A racing quadcopter carries its battery strapped under a flat bottom plate, and I need the piece that goes between them. It must stop the pack from sliding and keep it off the screw heads. The craft also stands on it.

Measured from the plate's centre, x across and y along:
- M3 button heads, 5.7 mm across and 1.65 mm high, at (±4.5, ±13) and (±13.5, ±23.5). All eight must stay reachable with a hex key.
- Key holes of 3.2 mm in the plate at (±10, ±10), to be kept open.
- A 21 x 13 mm window in the plate's middle.
- The plate is 35 x 56 mm.

The pack weighs 75 g. At full thrust it pulls on its strap with 8 N. Sun, dust and dry grass are normal. We make 300 craft a year, one piece each.

The piece has to grip, cushion and last outdoors, so it is rubber: EPDM, which stands sun and weather. Self-adhesive sheet needs no fasteners, and a laser cuts 300 a year without a die.

Sheet of 3 mm stands 3 − 1.65 = 1.35 mm proud of the screw heads, so the pack rests on rubber and not on steel.

The four inner heads sit in 6.4 mm holes, 0.35 mm clear all round. The outer four lie beyond the pad: it is 30 mm wide in the middle and narrows to 19 mm at both ends, which passes those heads by more than 1 mm. Four 3.2 mm holes continue the plate's key holes. The middle repeats the plate's 21 x 13 mm window, where there is nothing to stick to.

The model, in build123d:

```python
"""Battery pad."""

from build123d import *

PAD_T = 3
ROOT_X, ROOT_Y = 4.5, 13  # inner arm screws
STACK = 20  # 20 x 20 M2 board pattern
EDGE_R = 1.2
MIDDLE_W, MIDDLE_L, MIDDLE_R = 21, 13, 3  # window in the bottom plate and the pad
KEY_HOLE = 3.2  # for a hex key to the stack screws
PAD_QUARTER, PAD_HOLE = [(9.5, 23.5), (9.5, 19), (15, 19)], 6.4
ROTORS = {"front left": (1, -1, -1, 98), "front right": (-1, -1, 1, 77), "rear right": (-1, 1, -1, 24), "rear left": (1, 1, 1, 3.5)}


def four(x, y):
    return [(sx * x, sy * y) for sx, sy, _, _ in ROTORS.values()]


def both_sides(half):
    return half + [(-x, y) for x, y in half[::-1] if x]


def outline(points, radius=0):
    with BuildSketch() as shape:
        with BuildLine():
            Polyline(*points, close=True)
        make_face()
        if radius:
            fillet(shape.vertices(), radius)
    return shape.sketch


with BuildPart() as pad:
    with BuildSketch():
        add(outline(both_sides(PAD_QUARTER + [(x, -y) for x, y in PAD_QUARTER[::-1]]), EDGE_R))
        RectangleRounded(MIDDLE_W, MIDDLE_L, MIDDLE_R, mode=Mode.SUBTRACT)
    extrude(amount=PAD_T, dir=(0, 0, 1))
    with Locations(*four(ROOT_X, ROOT_Y)):
        Hole(PAD_HOLE / 2)
    with GridLocations(STACK, STACK, 2, 2):
        Hole(KEY_HOLE / 2)

result = pad.part
```
